Two of these level members, one above the other, form the lower part of a tow tractor's bumper and pass its push into a 5 mm back plate on the nose; that makes 240 a year. Measure x forward from the middle of the body's front face and y left. The body is 900 wide with corners of radius 140, and needs 3 mm of room at its flanks. Below the lower member hangs a 3 mm band, 40 deep, its outside at x = 107 and y = ±469, with corners of 140, running back to x = −180. A safety scanner, 70 deep and 84 wide, centred at x = 44, y = 0, must be lifted in from below with its lead plugged in; plug and hand need 90 more on its right. A head-on push of 3,250 N comes through a rubber safety edge on the band, 21 mm proud of both members and centred 22 mm below the lower one, which bears it alone.

The part has to wrap the nose in plan and carry load in its own plane, which a flat plate does well. I cut it by laser from 5 mm S355 and weld it to the back plate and the band.

Outside it reaches x = 110 and y = ±472, 3 mm past the band below, which leaves a ledge for the weld. Inside it starts at the back plate's face, x = 5, and passes the flanks at ±453. The wings are therefore 19 mm wide.

The scanner needs a notch from y = −135 to 45, as far forward as x = 81. That leaves 2 mm in front of the scanner, 3 on its left, and the room for plug and hand on its right.

The notch leaves a front strip 29 mm deep over 180 mm. On the lower member the whole push at its middle, taken as simply supported, gives 146 N m over 701 mm³: 209 MPa. The push also acts 24.5 mm below the middle of the plate's thickness, and so twists strip and band with 40 N m to each side: 127 MPa of shear. Together that is √(209² + 3 × 127²) = 303 MPa, and S235, which yields at 235, would be overloaded by 29%. S355 yields at 355, 17% above that stress. The upper member is the same piece, and so gets the same steel.

All outline edges are rounded to 0.25 mm by hand.

The model, in CadQuery:

```python
"""Bumper sole. The body's front face is at x = 1180 here; y is left, and z = 0 is the underside."""

import cadquery as cq

EDGE_BREAK = 0.25  # radius or chamfer on the cut edges that a hand meets, where a piece is too large to tumble
FRONT = 1180
HALF = 450
CORNER_R = 140
BUMPER_X = 1000  # where its wings begin
SOLE_T = 5  # of S355: the strip ahead of the scanner's notch would yield in S235
SOLE_HALF = 472
SOLE_FRONT = 1290
BUMPER_BACK_T = 5
WING_GAP = 3
SCANNER_X = 1224
SCANNER_BODY = (70, 84, 65)
PLUG_WAY = 90


def break_outline(plate):
    """Rounds every edge of a flat plate's two faces."""
    return plate.faces("|Z").edges().fillet(EDGE_BREAK)


def plan(rear, front, half, front_r):
    """An outline seen from above, with round corners."""
    return (
        cq.Sketch()
        .push([((rear + front) / 2, 0)])
        .rect(front - rear, 2 * half)
        .reset()
        .vertices(">X")
        .fillet(front_r)
        .reset()
    )


def bumper_plate(half, front, thickness):
    """A plate that wraps round the nose."""
    plate = cq.Workplane("XY").placeSketch(plan(BUMPER_X, front, half, CORNER_R)).extrude(thickness)
    body = (
        cq.Workplane("XY")
        .placeSketch(plan(BUMPER_X - 10, FRONT + BUMPER_BACK_T, HALF + WING_GAP, CORNER_R))
        .extrude(thickness)
    )
    return plate.cut(body)


broken = True

notch = (
    cq.Workplane("XY", origin=(0, -PLUG_WAY / 2, 0))
    .placeSketch(plan(FRONT, SCANNER_X + SCANNER_BODY[0] / 2 + 2, (SCANNER_BODY[1] + PLUG_WAY) / 2 + 3, 5))  # the scanner passes with its plug on
    .extrude(SOLE_T)
)
sole = bumper_plate(SOLE_HALF, SOLE_FRONT, SOLE_T).cut(notch)
if broken:
    sole = break_outline(sole)

result = sole
```
